A small quadcopter stands on four plates set on edge in a square. This one runs across the craft at the front or rear, carries a motor near each end and forms part of the feet. Measure x from its middle and z up from the ground.

- Side plates 1.5 mm thick cross it at right angles at x = ±30. They slide up from below, and their own slots start at z = 5.25 and open upward.
- On each crossing stands a vertical motor can, 8.5 mm in diameter, with its bottom at z = 10.5.
- A rubber grommet round each can has a groove 12 mm in diameter from z = 15.5 to 17. Its lower flange is 14.6 mm across and reaches down to z = 13.2.
- A deck enters with two tabs, each 5 x 1 mm, centred at x = ±7.1, z = 8.5.
- A USB plug 10.6 mm wide passes over the middle, its underside at z = 13.47.
- Each motor lifts 0.35 N; the 55 g craft also falls and crashes.
- Needed: 20,000 a year. No carbon fibre.

Flight asks almost nothing of this plate; its fits and its crashes shape it. It is routed from 1.5 mm phenolic laminate and stands on edge, so the beam is 7.8 mm deep against the motors' lift.

The beam's top is at 13.2 mm, just under the USB plug. At each end the plate rises to 17 mm, where two fingers 1.5 mm high reach into the grommet's groove. The pocket below is 9 mm wide for the 8.5 mm can.

A slot 1.7 mm wide runs from the foot up to 5.25 mm, half the height of the motor's seat, so both crossing plates keep equal depth. The 0.2 mm of play is for glue. A 1 mm cutter leaves round corners, so the lap and the 5.2 x 1.2 mm tab slots have reliefs of 0.55 mm radius.

The feet are 11.6 mm long at the ground, measured across the slot. Scroll-shaped cut-outs save mass and start 3 mm beyond the tab slots. The laminate is brittle, so a sideways blow on a foot remains the weak case.

The part in CadQuery (millimetres):

```python
"""Cross plate, drawn flat: x from its middle, y up from the ground (the brief's z), and its thickness along z."""

import math

import cadquery as cq

ARM = 30
UPRIGHT_T = 1.5
CORNER_R = 0.55  # inside corners and reliefs for the 1 mm router
RELIEF = 0.35  # a relief's centre lies so far inside its corner, each way
BEAM_LOW, BEAM_HIGH = 5.4, 13.2
UPRIGHT_H = 17
FOOT_EDGE = [(10.5, BEAM_LOW), (20.3, 4), (24, 0), (35.6, 0), (42.7, 14), (37.8, UPRIGHT_H)]
SHOULDER_EDGE = [(22, UPRIGHT_H), (16.3, BEAM_HIGH)]
SEAT_Z = 10.5  # the motor stands on the crossing
JOINT_PLAY = 0.2  # in laps and tab slots, filled by the glue
LAP_W = UPRIGHT_T + JOINT_PLAY
LAP_Z = SEAT_Z / 2
SCROLL = [  # corners: share of the length from the inner end, height, radius
    (0, 7.4, 0.8), (0.18, 7.4, 0.7), (0.18, 9.45, 0.6), (0.33, 9.45, 0.7), (0.41, 7.7, 1.8), (0.68, 7.2, 4.5), (1, 8.1, 2), (1, 11.1, 1.3),
    (0.7, 11.1, CORNER_R), (0.7, 9.9, CORNER_R), (0.82, 9.9, 0.3), (0.82, 8.55, 0.9), (0.57, 8.55, 0.8), (0.5, 10.7, 1.6), (0.22, 10.7, 3), (0, 9.7, 1.6),
]
CROSS_SCROLL = (12.7, 21.7)
FLAT_T = 1
FLOOR_Z = 8
TAB_X, TAB_W = 7.1, 5
TAB_RELIEF_H = 1.8
POCKET = [(6, UPRIGHT_H), (6, 15.5), (7.4, 15.5), (7.4, 14.3), (5.9, 13.1), (4.5, 13.1), (4.5, SEAT_Z)]  # radius and height round the grommet and can


def flipped(points):
    """The other half of a symmetric outline, in the same sense of travel."""
    return [(-x, y) for x, y in reversed(points) if x]


def whole(half):
    return [p for p in half if p[0]] + flipped(half)


def rounded(corners, radii):
    """A polygon with a radius for each corner; 0 leaves it sharp."""
    sketch = cq.Sketch().polygon([*corners, corners[0]])
    for (x, y), radius in zip(corners, radii):
        if radius:
            sketch = sketch.reset().vertices(cq.selectors.NearestToPointSelector((x, y, 0))).fillet(radius)
    return sketch.reset()


def routed(corners):
    """The anticlockwise outline with every inside corner rounded to suit the cutter."""
    radii = []
    for i, (x, y) in enumerate(corners):
        x0, y0 = corners[i - 1]
        x1, y1 = corners[(i + 1) % len(corners)]
        turn = math.remainder(math.atan2(y1 - y, x1 - x) - math.atan2(y - y0, x - x0), 2 * math.pi)
        radii.append(CORNER_R if turn < -math.radians(15) else 0)  # slight bends stay sharp
    return rounded(corners, radii)


def scroll(inner, outer):
    """A cut-out like an S on its side, between two distances from the plate's middle."""
    corners = [(inner + share * (outer - inner), z) for share, z, _ in SCROLL]
    return rounded(corners, [radius for _, _, radius in SCROLL])


def upright(lap_way):
    """A plate on edge with a foot and a motor pocket at each end; its half-laps open downward (-1) or upward (1)."""
    outer = [(ARM + r, z) for r, z in POCKET]
    inner = [(ARM - r, z) for r, z in reversed(POCKET)]
    outline = routed(whole(FOOT_EDGE + outer + inner + SHOULDER_EDGE))
    lap_y = LAP_Z + lap_way * SEAT_Z / 2
    body = (
        cq.Workplane("XY")
        .placeSketch(outline)
        .extrude(UPRIGHT_T)
        .pushPoints([(-ARM, lap_y), (ARM, lap_y)])
        .rect(LAP_W, SEAT_Z)
        .cutBlind(UPRIGHT_T)
    )
    for side in (-1, 1):
        relief_x = side * (LAP_W / 2 - RELIEF)
        relief_y = LAP_Z + lap_way * RELIEF
        body = (
            body.pushPoints([(-ARM + relief_x, relief_y), (ARM + relief_x, relief_y)])
            .circle(CORNER_R)
            .cutBlind(UPRIGHT_T)
        )
    return body


cut = cq.Workplane("XY").placeSketch(scroll(*CROSS_SCROLL)).extrude(UPRIGHT_T)
plate = upright(-1).cut(cut).cut(cut.mirror("YZ"))

tab_y = FLOOR_Z + FLAT_T / 2
slot_w = TAB_W + JOINT_PLAY - 2 * CORNER_R
plate = (
    plate.pushPoints([(-TAB_X, tab_y), (TAB_X, tab_y)])
    .rect(slot_w, FLAT_T + JOINT_PLAY)
    .cutBlind(UPRIGHT_T)
    .pushPoints([(x + end * slot_w / 2, tab_y) for x in (-TAB_X, TAB_X) for end in (-1, 1)])
    .slot2D(TAB_RELIEF_H, 2 * CORNER_R, 90)
    .cutBlind(UPRIGHT_T)
)

result = plate
```
